In the spring strut of a robot arm this part joins the piston to the pivot on the robot's shoulder, and is pulled with up to 7.8 kN. Take its piston end as zero. There it stands in a socket 45.1 mm wide and 4 mm deep, held by one M20 screw that enters 34 mm. At 488.8 mm it meets the lock nut of a rod end, whose M30×2 shank enters 50 mm. In between it slides 272 mm through a bronze bush with a 45.06 mm bore, and comes out into foundry dust and die spray at up to 45 °C. Plan for 150 a year.

The bush and the spray ask for a hard, smooth surface that does not rust, so the rod is drawn C45 bar of 45 mm, hard-chromed. The bar keeps its diameter along its whole length. Only the ends are faced, chamfered 1.5 mm and tapped, which keeps the lathe work short.

Pull does not set the diameter. At the weakest section, round the M30 thread, the area is π / 4 × (45² − 30²) = 884 mm², and 7,800 / 884 = 9 MPa. What matters is the 7.5 mm of wall left round that thread, and a full face for the lock nut to bear on.

Both threads are deeper than their screws, 39 mm for the M20 and 54 mm for the M30×2, so neither bottoms before its joint is tight. The length of 488.8 mm puts the rod end's nut at the given place without shims.

CAD program (OpenSCAD, mm):

```openscad
// Piston rod.

$fn = 96;
eps = 0.01;

ARM_L = 950;
PITCH = [[20, 2.5], [30, 2]];

BALANCER_PIVOT = [200, 152];  // from the shoulder
EYE_THREAD = [45, 110];  // the rod end's M30x2
JAM_NUT = [46, 15];  // and its nut
NUT_FACE = EYE_THREAD[0] + JAM_NUT[1];
PISTON_HOME = 124;
ROD_SEAT = 26;
PISTON_ROD_D = 45;
BALANCER_SHORTEST = ARM_L - norm(BALANCER_PIVOT);
PISTON_ROD_L = round((BALANCER_SHORTEST - PISTON_HOME - NUT_FACE - ROD_SEAT) * 100) / 100;

// A round bar with broken edges.
module bar(d, l, c) {
    rotate_extrude()
        polygon([
            [0, 0], [d / 2 - c, 0], [d / 2, c],
            [d / 2, l - c], [d / 2 - c, l], [0, l]
        ]);
}

// A tapped hole down from z = 0, with its drilled core three pitches deeper.
module tapped(d, depth) {
    pitch = lookup(d, PITCH);
    drill = round((d - pitch + 0.01) * 10) / 10;
    drill_depth = depth + 3 * pitch;

    translate([0, 0, -depth])
        cylinder(d = d, h = depth + eps);
    translate([0, 0, -drill_depth])
        cylinder(d = drill, h = drill_depth + eps);
}

difference() {
    bar(PISTON_ROD_D, PISTON_ROD_L, 1.5);

    mirror([0, 0, 1])
        tapped(20, 39);
    translate([0, 0, PISTON_ROD_L])
        tapped(30, 54);
}
```
